Meals and medicine travel on this tray, which a robot holds out in front of its chest. Staff lift it out and wash it after each isolation room. 300 a year.

Datum: the tray's centre, at the top of the four rubber pads that it stands on. The pads are 12 mm across, 106 mm ahead and behind and 147 mm left and right. They sit on load cells, so the tray may touch nothing else. Four guide lips rise round it from 3 mm below the datum, 131 mm ahead and behind and 181 mm to the sides, and lean outward 25 degrees from upright.

It carries 5 kg in service and must bear 100 N. The flat floor should measure at least 220 x 310 mm, and a spilled bowl of soup should stay in. Hands grip the rim from below. The robot's chest is 166 mm behind the centre at the datum, and slopes back to 179 at 43 mm above it. Overall width: up to 500.

Washing between isolation rooms calls for one seamless piece without corners that hold dirt. I draw it from 0.8 mm stainless 304 and polish it.

The walls lean out 25 degrees, like the guide lips. They guide the tray to within 3 x tan 25° = 1.4 mm of the middle as it is lowered. In the middle it stands 3 x sin 25° = 1.3 mm clear of them, and all the weight goes to the load cells. A tray that was lowered off-centre can end up against a lip and leave some of its weight there, so staff must nudge it to the middle once it is down. The lean also helps the drawing. The floor is 262 x 362 mm at its sharp edges. After the 10 mm bend round it, 249 x 349 stays flat, which covers all four pads.

The rim is 330 x 430 mm and about 51 high. Its back edge is 165 mm from the centre, about 14 clear of the chest at that height. A lip turned down 7.6 mm stiffens the thin rim and gives palms and thumbs a rounded edge instead of a cut one. Fingers that lift from below bear on the lip's own edge, which is only 0.8 mm thick, so it is dressed 0.2 mm.

The part in CadQuery (millimetres):

```python
"""Tray."""

import math
import cadquery as cq

TRAY_EDGE_BREAK = 0.2
TRAY_L = 330
TRAY_W = 430
TRAY_DEPTH = 50
TRAY_T = 0.8
TRAY_FLOOR, TRAY_FLARE = (262, 362), 25
TRAY_LIP = 6


def rounded_rect(length, width, radius):
    return cq.Sketch().rect(length, width).vertices().fillet(radius).reset()


def tray_body(inset):
    """The tray's lower face (inset 0) or upper face, filled up to a slab above the rim and round it."""
    corner = inset * math.tan(math.radians(90 - TRAY_FLARE) / 2)
    rim, wall = TRAY_DEPTH + inset, TRAY_T - inset

    slab = cq.Workplane("XY", origin=(0, 0, rim)).rect(2 * TRAY_L, 2 * TRAY_W).extrude(20)
    body = (
        cq.Workplane("XY", origin=(0, 0, inset))
        .placeSketch(rounded_rect(TRAY_FLOOR[0] - 2 * corner, TRAY_FLOOR[1] - 2 * corner, 20 - corner))
        .extrude(TRAY_DEPTH, taper=-TRAY_FLARE)
        .union(slab)
        .faces("<Z")
        .edges()
        .fillet(10 - inset)
        .edges(
            cq.selectors.BoxSelector(
                (-TRAY_L / 2, -TRAY_W / 2, rim - 0.1), (TRAY_L / 2, TRAY_W / 2, rim + 0.1)
            )
        )
        .fillet(4 + inset)
    )

    opening = (
        cq.Workplane("XY", origin=(0, 0, rim))
        .placeSketch(rounded_rect(TRAY_L - 2 * wall, TRAY_W - 2 * wall, 52 - wall))
        .extrude(-TRAY_LIP - TRAY_T)
    )
    skirt = (
        cq.Workplane("XY", origin=(0, 0, rim))
        .rect(2 * TRAY_L, 2 * TRAY_W)
        .extrude(-TRAY_LIP - TRAY_T)
        .cut(opening)
    )
    body = body.union(skirt)

    crest = body.faces("|Z").faces(cq.selectors.NearestToPointSelector((0, 0, rim))).val()
    return body.newObject(crest.outerWire().Edges()).fillet(3 + inset)


tray = (
    cq.Workplane("XY")
    .placeSketch(rounded_rect(TRAY_L, TRAY_W, 52))
    .extrude(TRAY_DEPTH + 5)
    .intersect(tray_body(0))
    .cut(tray_body(TRAY_T))
)
# level faces from below: floor (2), lip, rim (2)
tray = tray.faces("|Z").faces(">Z[2]").edges().chamfer(TRAY_EDGE_BREAK)

result = tray
```
